In a dry three-phase transformer, the coils have to be held apart from the yokes and their earthed steel clamps, at the top and at the bottom. The three limbs stand 205 mm apart, each inside a round of 120 mm, and carry coils 190 mm across, flattened to 188 mm across the row, on tubular formers of 121 mm bore and 128 mm outside. Between the end of a former and the yoke there are 5 mm to fill. Blocks centred 79 mm from each limb's axis press on the coils' ends, and four M10 tie rods, midway between limbs and 80 mm either side of the centre line, draw the clamps together over the whole pack. Copper leads rise 109 mm from the centre line. The windings are at up to 263 V to earth, run warm and may see a short circuit; 600 pieces a year.

A plate that surrounds all three limbs must not conduct: in metal, each hole would be a shorted turn round the core. I rout it from 5 mm G10 glass-epoxy, which insulates, keeps its stiffness when warm and carries the pressure of the blocks.

The three holes are 121 mm. A limb passes with half a millimetre at its tightest corners, while the former, 128 mm outside, stands on the rim and can't slip through.

At 610 × 196 mm the plate reaches 5 mm past the outer coils at its ends and 4 mm past all of them along its sides, so no winding faces a clamp directly. It can't grow much wider, as the copper leads pass 11 mm from its edge.

Four 11 mm holes let the tie rods through. They leave 12.5 mm of laminate to the edge. The outer corners have a radius of 20 mm.

CAD program (CadQuery, mm):

```python
"""Series end plate."""

import cadquery as cq

END_PLATE_T = 5
SER_PITCH = 205
SER_BOLT_Y = 80
SER_END_PLATE = (610, 196)
SER_FORMER_BORE = 121
CLEAR = {3: 3.4, 4: 4.5, 5: 5.5, 6: 6.6, 8: 9, 10: 11, 12: 13.5}

plate = (
    cq.Workplane("XY")
    .box(*SER_END_PLATE, END_PLATE_T)
    .edges("|Z")
    .fillet(20)
    .faces(">Z")
    .workplane(origin=(0, 0, 0))
    .pushPoints([(-SER_PITCH, 0), (0, 0), (SER_PITCH, 0)])
    .hole(SER_FORMER_BORE)
    .rarray(SER_PITCH, 2 * SER_BOLT_Y, 2, 2)
    .hole(CLEAR[10])
)

result = plate
```
